The wheel legs of a toy airplane are bent from 1.2 mm spring wire and end in a flat, square loop. This part sits in the foam belly and receives the loop.

- Datum: the belly's flat surface, z up into the body.
- The loop's two legs stand 15.4 mm apart between centres. Pushed home, the top of its wire is at z = 12.
- The buyer pushes the leg in and pulls it out by hand, without tools. It should hold at least 4 N and let go below 15 N, so that a leg caught in grass comes out before the foam tears.
- Landing load: 3.2 N upward at a wheel up to 54.5 mm to one side, or the same rearward at 22.5 mm below the flat.
- The part is glued to the foam. The foam's pocket fits closely round it up to z = 7.5; above that the part stands free. Behind the middle 11.6 mm of its wall on the tail side (-y), the pocket leaves 1.1 mm of room for a spring to move, which has to stay free of glue.
- Two per airplane, 200,000 a year.
- No separate spring; the simplest mould that does the job.

One ABS moulding does both jobs, guide and spring. A slot 1.4 mm wide and 17 mm long takes the loop to its full 12 mm depth. Its closed end carries the upward load. Its narrow sides take the tilt from a wheel at the side, 3.2 N × 54.5 mm / 10 mm = 17 N each. A 22 x 8 mm flange spreads the forces over the foam and gives the glue its area.

Two slits free a tongue in one wall, about 9 mm wide, 1 mm thick and 8 mm long. Its barb stands 0.7 mm into the slot and snaps under the wire. To pass, the wire bends the tongue by 0.5 mm, which takes about 6 N sideways. The catch slopes at 45°, so the leg pulls out with an estimated 5 to 11 N, depending on friction. A square catch would not let go.

A window above the barb lets the other mould half reach its catch, so the tool needs no slide. The slot's mouth is chamfered to guide the loop in.

CAD program (build123d, mm):

```python
"""Gear socket."""

import math
from build123d import *

OPENING_DRAFT = 3
DRAFT = 1
RIB_DRAFT = 0.6
WALL = 1
WING_Y, WING_Z = -2, 12
DIHEDRAL, INCIDENCE = 3.5, 2
WIRE_D = 1.2
LOOP_HALF = 7.7
GEAR_FLANGE, GEAR_SLOT_W, GEAR_SLOT_DEPTH = (22, 8, 1.2), 1.4, 12
GEAR_SLOT_HALF = LOOP_HALF + WIRE_D / 2 + 0.2
GEAR_TONGUE_HALF, GEAR_SLIT, GEAR_TONGUE_ROOT, GEAR_BARB, GEAR_BARB_HALF = 4.5, 1.3, 3, 0.7, 2.5
GEAR_BARB_Z = GEAR_SLOT_DEPTH - 0.8  # its catch falls from here at 45 degrees, so that the gear pulls out with 5 to 11 N
WING_ROOT = Pos(0, WING_Y, WING_Z) * Rot(INCIDENCE, 0, 0)
DIHEDRALS = {side: Rot(0, -side * DIHEDRAL, 0) for side in (1, -1)}
WINGS = {side: WING_ROOT * turn for side, turn in DIHEDRALS.items()}


def slope(degrees):
    return math.tan(math.radians(degrees))


def oblong(half, rear, front, z, radius=0, x=0):
    """A level rectangle."""
    with BuildSketch(Plane.XY.offset(z)) as sketch:
        with Locations((x, (rear + front) / 2)):
            RectangleRounded(2 * half, front - rear, radius) if radius else Rectangle(2 * half, front - rear)
    return sketch.sketch


def drafted(half, rear, front, z, to, draft, radius=0, x=0):
    """A block with that outline at z, which widens by the draft on its way to the other height."""
    more = abs(to - z) * slope(draft)
    return Solid.make_loft([oblong(half + m, rear - m, front + m, h, radius and radius + m, x).wire() for m, h in ((0, z), (more, to))], ruled=True)


def gear_socket_body(y=0, z=0):
    half, wall = GEAR_SLOT_HALF + WALL, GEAR_SLOT_W / 2 + WALL
    return drafted(half, y - wall, y + wall, z + GEAR_SLOT_DEPTH + WALL, z, DRAFT, 0.6)


def gear_slot():
    """The slot that takes a gear wire's loop."""
    return drafted(GEAR_SLOT_HALF, -GEAR_SLOT_W / 2, GEAR_SLOT_W / 2, GEAR_SLOT_DEPTH, -GEAR_FLANGE[2], RIB_DRAFT)


def gear_window():
    """The opening over the barb, and the slits that free its tongue."""
    top, face = GEAR_SLOT_DEPTH + WALL + 1, -GEAR_SLOT_W / 2
    with BuildPart() as window:
        add(drafted(GEAR_TONGUE_HALF + GEAR_SLIT, face - 2, face + 0.1, GEAR_BARB_Z, top, DRAFT))
        add(drafted(GEAR_BARB_HALF + 0.5, face - 1, face + GEAR_BARB + 0.3, GEAR_BARB_Z, top, DRAFT))
        for side in WINGS:
            add(drafted(GEAR_SLIT / 2 - 0.15, face - 2, face + 0.2, GEAR_TONGUE_ROOT, top, OPENING_DRAFT, 0, side * (GEAR_TONGUE_HALF + GEAR_SLIT / 2 - 0.1)))
    return window.part


face = -GEAR_SLOT_W / 2
with BuildPart() as socket:
    add(drafted(GEAR_FLANGE[0] / 2 - 0.1, 0.1 - GEAR_FLANGE[1] / 2, GEAR_FLANGE[1] / 2 - 0.1, -GEAR_FLANGE[2], 0, 5, 3))
    add(gear_socket_body())
    add(gear_slot(), mode=Mode.SUBTRACT)
    chamfer(socket.faces().sort_by(Axis.Z)[0].inner_wires()[0].edges(), 0.5)
    with BuildSketch(Plane.YZ):
        tip, edge = face + GEAR_BARB, GEAR_BARB_Z - GEAR_BARB
        Polygon((face - 0.3, edge - 2.4), (tip, edge - 0.2), (tip, edge), (face, GEAR_BARB_Z), (face - 0.3, GEAR_BARB_Z), align=None)
    extrude(amount=GEAR_BARB_HALF, both=True)
    add(gear_window(), mode=Mode.SUBTRACT)

result = socket.part
```
